Please design the foot for a bench-top sausage stuffer. Each machine stands on four, so we need 12,000 a year.

The foot fits a horizontal stainless plate, 1.5 mm thick, with a plain 8 mm hole. Take the hole's centre on the plate's underside as datum. Two vertical skirts stand 23 mm from it, and their lower edges are level with the underside. Above the hole there is 26 mm of free height. The plate must stand at least 6 mm above the bench.

Weight and cranking can put 200 N on one foot. It must not slide on a wet, greasy steel bench or mark it, and it has to survive hot water, detergent and animal fat. Fitting should take seconds, from below, with no access from above.

Fat rules out natural rubber, so I use NBR, compression moulded. The foot is one piece with its own fastener, because nobody can reach a nut above the plate.

The pad is 28 mm across at the top and 8 mm high, which keeps the skirts off the wet bench and leaves 9 mm to each of them. It narrows downward and has a 1.5 mm radius at the bottom edge. That leaves a flat about 22.5 mm across, so 200 N presses with 0.5 MPa.

The feet alone miss one need: on a wet, greasy bench they can slide. There rubber grips with only about 0.2 of the load, so the filled machine, at 16.5 kg, holds about 32 N. Cranking at full thrust takes about 40 N in the slow gear and about 170 N in the fast one. So I'm asking the machine's designer to supply two screw clamps with it, which hold the flat top of its base to the edge of the bench. They must open at least 100 mm, reach at least 50 mm in and press with 400 N each, an easy turn by hand. The feet then hold 0.2 × (162 + 800) = 192 N.

The clamps also set the pad's width. A foot beside a clamp can carry 400 + 200 = 600 N. In NBR of 70 Shore A, with a modulus of about 5.5 MPa, a 20 mm pad would sink about 3 mm and leave the plate only about 5 mm above the bench, where it needs 6 mm. The 28 mm pad sinks about 1.6 mm and leaves 6.4 mm.

Above the pad an 8 mm neck fills the hole over the plate's 1.5 mm. Then comes a barb 10 mm across, which hooks 1 mm over the edge all round. It tapers to 6 mm at the tip, so it finds the hole and squeezes through with a push. The mould parts at the top of the pad, and a split plate forms the neck under the barb.

CAD program (FreeCAD, mm):

```python
"""Foot. Z points up from the bench, at z = 0; the brief's datum is at z = FOOT_H."""

import FreeCAD as App
import Part
from FreeCAD import Vector

BASE_T = 1.5
FOOT_D = 28  # wide enough to carry a bench clamp's load too
FOOT_H = 8
FOOT_NECK = 8


def turned(*points):
    """Revolves an outline of (radius, z) about Z."""
    outline = [Vector(r, 0, z) for r, z in points]
    face = Part.Face(Part.makePolygon(outline + outline[:1]))
    return face.revolve(Vector(0, 0, 0), Vector(0, 0, 1), 360)


# Its barb is pushed through the corner plate
neck, barb = FOOT_NECK / 2, FOOT_H + BASE_T
foot = turned((0, 0), (FOOT_D / 2 - 1.5, 0), (FOOT_D / 2, FOOT_H), (neck, FOOT_H), (neck, barb),
              (neck + 1, barb), (neck + 1, barb + 0.8), (neck - 1, barb + 5), (0, barb + 5))
foot = foot.makeFillet(1.5, [e for e in foot.Edges if e.BoundBox.ZMax < 0.01])

result = foot
Part.show(result)
```
